At the far end of a stack of 60 x 40 mm valve slices, a block must close the supply gallery and send four passages back, two of them to the opposite side. Taken from the middle and the underside of its joint face, the gallery is at (0, 14.5); doses at (±10.5, 14.5) return at (±17, 15.5) on the same side, while control ports at (±5.5, 7) return at (±24.5, 16) on the other. The slice's face is flat, so this block must seat the 1 mm cord seals: 5 mm rings at the gallery, doses and returns, and 5 x 17 mm ovals centred at (±11.5, 7). Two 7 mm rods at (±19, 22.5) clamp it, one upright M6 screw holds it 6 mm behind the joint on the centre line, pressure reaches 300 bar, and 2,000 are made yearly.

The two control paths have to pass each other without touching. Two 3.3 mm cross drillings do this at heights of 6.5 and 13.5 mm, with at least 3 mm of steel between them. They lie 14.5 mm behind the joint, which puts 3.5 mm between them and the mounting hole, and a 20 mm thickness leaves at least 3.5 mm behind. Both start from the same side, where a 4 mm counterbore, 4 mm deep, takes a bought expander plug. No other passage needs closing.

The doses turn back in vees of two 2 mm drillings that meet inside. The control passages slant from the face to the cross drillings. Recesses 0.75 mm deep squeeze the cord by 25%.

Free-cutting steel bar is milled, drilled in a jig, ground on the joint face and zinc plated. The gallery's seal has 1.95 mm of steel between it and the mounting hole.

The model, in OpenSCAD:

```openscad
// End block.

$fn = 96;

WIDTH = 60;
HEIGHT = 40;
SLICE_T = 15;
END_T = 20;
EDGE = 0.3;
NEAR = -1;
FAR = 1;
SIDES = [NEAR, FAR];
ROD_Y = 19;
ROD_Z = 22.5;
ROD_HOLE = 7.2;  // the rods line up the slices
MOUNT_D = 6.6;
MOUNT_MOUTH = 7.4;
MOUNT_X = 6;
TOP_Y = 10.5;
BORE_Z = 7;
PASSAGE_D = 2;
DRILL_POINT = 118;
CONTROL_Y = 5.5;  // an oval channel leads a control port to its slanting passage
CHAMBER_Y = 17.5;
GALLERY_Z = BORE_Z + SLICE_T / 2;  // in the slices, feed and dose passages leave the piston bore at 45 degrees
// y and z on the far side
DOSE = [TOP_Y, GALLERY_Z];
DOSE_RETURN = [17, 15.5];
CONTROL_RETURN = [24.5, 16];
// cross drillings of the end block, shut by expander plugs
OVER_X = 14.5;
OVER_D = 3.3;
// each one's channel, its z, and the y where channel and return meet it
CROSSOVER = [[NEAR, 6.5, -8, 21], [FAR, 13.5, 12, -11]];
EXPANDER_D = 4;
EXPANDER_L = 4;
RECESS_D = 5;
RECESS_DEPTH = 0.75;
eps = 0.01;

// A passage's y and z on one side.
function sided(side, place) = [side * place[0], place[1]];

// Two drillings from mouths a and b in the face at x, which meet squarely inside.
function vee(x, way, a, b) =
    let (meeting = concat([x + way * norm(a - b) / 2], (a + b) / 2))
    [[concat([x], a), meeting], [concat([x], b), meeting]];

RETURNS = [for (s = SIDES) for (place = [DOSE_RETURN, CONTROL_RETURN]) sided(s, place)];
RINGS = concat([[0, GALLERY_Z]], [for (s = SIDES) sided(s, DOSE)], RETURNS);
END_DRILLINGS = concat(
    [for (s = SIDES) each vee(RECESS_DEPTH, 1, sided(s, DOSE), sided(s, DOSE_RETURN))],
    [for (c = CROSSOVER) [[RECESS_DEPTH, c[2], BORE_Z], [OVER_X, c[2], c[1]]]],
    [for (c = CROSSOVER) [concat([RECESS_DEPTH], sided(-c[0], CONTROL_RETURN)), [OVER_X, c[3], c[1]]]]
);

// The room of a passage, with the drill's point.
module drilling(mouth, end) {
    way = mouth - end;
    r = PASSAGE_D / 2;
    length = norm(way) + PASSAGE_D;
    translate(end)
        rotate([0, acos(way[2] / norm(way)), atan2(way[1], way[0])])
            rotate_extrude()
                polygon([[0, -r / tan(DRILL_POINT / 2)], [r, 0], [r, length], [0, length]]);
}

// A length of 40 mm flat bar with broken edges and the two rod holes.
module block(thickness) {
    difference() {
        translate([thickness / 2, 0, HEIGHT / 2])
            hull() {
                cube([thickness, WIDTH - 2 * EDGE, HEIGHT - 2 * EDGE], center = true);
                cube([thickness - 2 * EDGE, WIDTH, HEIGHT - 2 * EDGE], center = true);
                cube([thickness - 2 * EDGE, WIDTH - 2 * EDGE, HEIGHT], center = true);
            }
        for (s = SIDES)
            translate([-eps, s * ROD_Y, ROD_Z])
                rotate([0, 90, 0])
                    cylinder(d = ROD_HOLE, h = thickness + 2 * eps);
    }
}

// Seats of the joint seals, in the face toward the inlet.
module recesses() {
    translate([-eps, 0, 0])
        rotate([90, 0, 90])
            linear_extrude(RECESS_DEPTH + eps) {
                for (place = RINGS)
                    translate(place) circle(d = RECESS_D);
                for (s = SIDES)
                    hull()
                        for (y = [CONTROL_Y, CHAMBER_Y])
                            translate([s * y, BORE_Z]) circle(d = RECESS_D);
            }
}

module mount_hole() {
    sink = (MOUNT_MOUTH - MOUNT_D) / 2;
    translate([MOUNT_X, 0, -eps])
        cylinder(d = MOUNT_D, h = HEIGHT + 2 * eps);
    translate([MOUNT_X, 0, HEIGHT - sink])
        cylinder(r1 = MOUNT_D / 2, r2 = MOUNT_MOUTH / 2 + eps, h = sink + eps);
}

module cross_drilling(z, depth) {
    translate([OVER_X, WIDTH / 2 + eps, z])
        rotate([90, 0, 0]) {
            cylinder(d = OVER_D, h = depth + eps);
            cylinder(d = EXPANDER_D, h = EXPANDER_L + eps);
        }
}

difference() {
    block(END_T);
    recesses();
    mount_hole();
    for (c = CROSSOVER)
        cross_drilling(c[1], WIDTH / 2 - min(c[2], c[3]) + PASSAGE_D / 2);
    for (passage = END_DRILLINGS)
        drilling(passage[0], passage[1]);
}
```
